A table-top ball launcher stands on a housing that holds its electronics and carries the swinging upper part. Design that housing. Origin: on the table under the swing axis; z up, front toward -x.

- Below: a plate 204 x 196 x 2 mm, x -122 to 82, underside at z 19.5, with screw holes at (-116.3, ±52), (10, ±93.2), (75.5, ±52).
- Above: a box-shaped deck, x -94.5 to 12.5, y ±82.5, standing at z 93. Its 2.5 mm walls need locating. Its roof's underside is at z 118.5, with screw holes at (-82, ±66), (-8, 73), (-36, -75).
- The deck's bearing tower, 26.9 mm across, comes down through the top on the axis and should be steadied.
- Snap-in display (78 x 40 mm opening) in front, keypad (78 x 46) on the -y side, both readable from above.
- Rear: 8 mm jack, 19 x 12.7 mm switch.
- Two 4 mm leads rise to the deck's roof at (-38, 43) and (-23, 43). A third, clipped at (-8, 26), z 49, rises inside the tower.
- Load 22 N from above. Indoors. 4,000 a year.

The housing has openings on three sides and many screw points, and 4,000 a year pay for a mould. I choose ABS with 2.5 mm walls, parted at the bottom rim, with one slide each for display, keypad and inlet.

The walls slope from a 210 x 202 mm flange up to the top. This tilts the display back by about 15° and the keypad by 7°, and widens the foot. The flange leaves 0.5 mm round the plate, which sits 0.5 mm inside the rim.

Six posts inside take the plate's screws. Four bosses rise 25.5 mm above the top to meet the deck's roof, so its screws pull directly on them. Lips 2 mm high locate the deck's walls from inside.

A 27.1 mm hole leaves the tower about 0.2 mm and steadies it against a sideways push. A large opening beside it passes the two leads to the deck's roof. A recess at the rear gives jack and switch a nearly upright face. A boss hanging from the top holds the lead clip.

The model, in build123d:

```python
"""Base shell."""

import math
from build123d import *

DRAFT, RIB_DRAFT = 1.0, 0.6
WALL = 2.5
PILOT = 2.4
BOSS = 6.4
SIDE, END = Plane.XZ, Plane.YZ  # heights on SIDE run toward -y, on END toward +x
FLANGE_X, FLANGE_Y, FLANGE_Z = (-125, 85), 101, (19, 28)
BASE_X, BASE_Y = (-120, 81), 96.5  # where the slopes stand on the flange
TOP_X, TOP_Y, BASE_TOP = (-103, 25), 88, 93
STEP_X, STEP_Z, LEDGE = (27, 42), 86, 0.6
PLATE_Z, PLATE_T = 19.5, 2
PLATE_TOP = PLATE_Z + PLATE_T
PLATE_SCREWS = [(x, s * y) for x, y in ((-116.3, 52), (10, 93.2), (75.5, 52)) for s in (1, -1)]
FRONT_LEAN = (TOP_X[0] - BASE_X[0]) / (BASE_TOP - FLANGE_Z[1])
SIDE_LEAN = (BASE_Y - TOP_Y) / (BASE_TOP - FLANGE_Z[1])
REAR_LEAN, NICHE_LEAN = (BASE_X[1] - STEP_X[1]) / (STEP_Z - FLANGE_Z[1]), math.tan(math.radians(DRAFT))
DISPLAY_UP, KEYPAD_UP, KEYPAD_X = 34, 31.5, -49  # above the flange
NICHE_X, NICHE_Y, NICHE_Z, INLET_Z = 54, 38, 34, 48  # for the jack and the switch
DISPLAY = Plane((BASE_X[0] + DISPLAY_UP * FRONT_LEAN, 0, FLANGE_Z[1] + DISPLAY_UP), (0, -1, 0), (-1, 0, FRONT_LEAN))
KEYPAD = Plane((KEYPAD_X, KEYPAD_UP * SIDE_LEAN - BASE_Y, FLANGE_Z[1] + KEYPAD_UP), (1, 0, 0), (0, -1, SIDE_LEAN))
INLET = Plane((NICHE_X + (BASE_TOP - INLET_Z) * NICHE_LEAN, 0, INLET_Z), (0, 1, 0), (1, 0, NICHE_LEAN))
JACK_AT, JACK_HOLE, SWITCH_AT, SWITCH_HOLE = (-22, 0), 8.2, (22, 0), (19.2, 12.9)
DISPLAY_WINDOW = (78, 40)
KEY_BEZEL = (86, 55)
KEY_WINDOW = (78, 46)
BASE_CLIP_AT, BASE_CLIP_Z = (-8, 26), 49  # holds the lead that rises inside the tower
DECK_X, DECK_Y, DECK_TOP = (-94.5, 12.5), 82.5, 121
DECK_UNDER = DECK_TOP - WALL
DECK_SCREWS = [(-82, 66), (-82, -66), (-8, 73), (-36, -75)]
TOWER_HOLE = 27.1


def box(xs, ys, r=0):
    with BuildSketch() as s, Locations((sum(xs) / 2, sum(ys) / 2)):
        size = abs(xs[1] - xs[0]), abs(ys[1] - ys[0])
        RectangleRounded(*size, r) if r else Rectangle(*size)
    return s.sketch


def panel(size, r=0, at=(0, 0), grow=0):
    return box(*((c - w / 2 - grow, c + w / 2 + grow) for c, w in zip(at, size)), r)


def discs(d, points=((0, 0),)):
    with BuildSketch() as s, Locations(*points):
        Circle(d / 2)
    return s.sketch


def shape(points, r=0, inset=0):
    if sum(a[0] * b[1] - a[1] * b[0] for a, b in zip(points, [*points[1:], points[0]])) < 0:
        points = points[::-1]
    with BuildSketch() as s:
        Polygon(*points, align=None)
        if inset:
            offset(amount=-inset, kind=Kind.INTERSECTION)
        if r:
            fillet(s.vertices(), r)
    return s.sketch


def prism(sketch, z0, z1, taper=0.0, on=Plane.XY, edge=0):
    """A sketch extruded from height z0 to z1 of a plane. It narrows by taper on the way; edge rounds its far end."""
    with BuildPart() as p:
        extrude(sketch, amount=abs(z1 - z0), dir=(0, 0, 1), taper=taper)
        if edge:
            fillet(p.edges().group_by(Axis.Z)[-1], edge)
    return (p.part if z1 > z0 else p.part.mirror(Plane.XY)).moved(on.offset(z0).location)


def pad(*args, **words):
    add(prism(*args, **words))


def pocket(*args, **words):
    add(prism(*args, **words), mode=Mode.SUBTRACT)


def bosses(points, z0, z1, depth, d=BOSS, hole=PILOT, on=Plane.XY):
    """Screw bosses that grow from z0 to z1, with pilot holes in their ends."""
    pad(discs(d + 2 * abs(z1 - z0) * math.tan(math.radians(RIB_DRAFT)), points), z0, z1, RIB_DRAFT, on)
    pocket(discs(hole, points), z1, z1 + math.copysign(depth, z0 - z1), RIB_DRAFT, on)


def base_body(inset):
    """The sloping walls above the flange."""
    drop = 9
    low = FLANGE_Z[1] - drop
    side = [(BASE_X[0] - drop * FRONT_LEAN, low), (BASE_X[1] + drop * REAR_LEAN, low), (STEP_X[1], STEP_Z), (STEP_X[0], STEP_Z), (TOP_X[1], BASE_TOP), (TOP_X[0], BASE_TOP)]
    end = [(-BASE_Y - drop * SIDE_LEAN, low), (BASE_Y + drop * SIDE_LEAN, low), (TOP_Y, BASE_TOP), (-TOP_Y, BASE_TOP)]
    with BuildPart() as p:
        pad(shape(side, inset=inset), -150, 150, on=SIDE)
        add(prism(shape(end, inset=inset), -150, 150, on=END), mode=Mode.INTERSECT)
        split(bisect_by=Plane.XY.offset(FLANGE_Z[1] - max(inset, 1)))
        if not inset:
            fillet([e for e in p.edges() if e.center().Z > FLANGE_Z[1]], 2)
        pocket(box((NICHE_X - inset, 100), (-NICHE_Y - inset, NICHE_Y + inset), 3 + inset), BASE_TOP, NICHE_Z - inset, DRAFT)
    return p.part


def base_openings(reach):
    """The windows in the front and the side, and the inlet's holes, each level and out to reach."""
    def window(size, slope, lean):
        rise = math.cos(math.atan(lean))
        level = Plane(slope.origin, slope.x_dir, (slope.z_dir.X, slope.z_dir.Y, 0))
        outline = box((-size[0] / 2, size[0] / 2), (-(size[1] / 2 + WALL * lean) * rise, size[1] / 2 * rise), 1)
        return prism(outline, -10, reach, on=level).split(slope.offset(-WALL - 0.3), Keep.TOP)

    rear = Plane(INLET.origin, INLET.x_dir, (1, 0, 0))
    return [window(DISPLAY_WINDOW, DISPLAY, FRONT_LEAN), window(KEY_WINDOW, KEYPAD, SIDE_LEAN),
            prism(discs(JACK_HOLE, [JACK_AT]), -WALL - 0.3, reach, on=rear), prism(panel(SWITCH_HOLE, at=SWITCH_AT), -WALL - 0.3, reach, on=rear)]


with BuildPart() as p:
    pad(box(FLANGE_X, (-FLANGE_Y, FLANGE_Y), 3), *FLANGE_Z, DRAFT, edge=1)
    add(base_body(0))
    with BuildPart(mode=Mode.SUBTRACT):
        pad(box((FLANGE_X[0] + WALL, FLANGE_X[1] - WALL), (WALL - FLANGE_Y, FLANGE_Y - WALL), 1), FLANGE_Z[0], FLANGE_Z[1] - WALL, DRAFT)
        add(base_body(WALL))
        pocket(discs(BOSS + 0.8, PLATE_SCREWS), BASE_TOP, PLATE_TOP, RIB_DRAFT)
    pocket(discs(PILOT, PLATE_SCREWS), PLATE_TOP, PLATE_TOP + 10, RIB_DRAFT)
    for s in (1, -1):  # the step runs on as a ledge along each side, as far as the keypad
        back = [(s * (TOP_Y - LEDGE + (BASE_TOP - z) * SIDE_LEAN), z) for z in (STEP_Z, BASE_TOP)]
        pocket(shape([*back, (s * BASE_Y, BASE_TOP), (s * BASE_Y, STEP_Z)]), KEYPAD_X + KEY_BEZEL[0] / 2, STEP_X[1], on=END)
    for s in (1, -1):  # lips that locate the deck
        pad(box((DECK_X[0] + 8, DECK_X[1] - 8), (s * (DECK_Y - 4), s * (DECK_Y - 2.7))), BASE_TOP, BASE_TOP + 2)
    pad(box((DECK_X[0] + 2.7, DECK_X[0] + 4), (8 - DECK_Y, DECK_Y - 8)), BASE_TOP, BASE_TOP + 2)
    bosses(DECK_SCREWS, BASE_TOP, DECK_UNDER, 12, BOSS - 0.6)
    pocket(discs(3.2, DECK_SCREWS), BASE_TOP - WALL, DECK_UNDER - 14, DRAFT)
    pocket(box((-74, -19), (-60, 60), 6), BASE_TOP - WALL, BASE_TOP)
    bosses([BASE_CLIP_AT], BASE_TOP - WALL, BASE_CLIP_Z, 10.5)
    pocket(discs(4.2, [BASE_CLIP_AT]), BASE_TOP, BASE_CLIP_Z + 12.5, RIB_DRAFT)
    pocket(discs(TOWER_HOLE), BASE_TOP - WALL, BASE_TOP)  # steadies the deck's tower
    add(base_openings(8), mode=Mode.SUBTRACT)

result = p.part
```
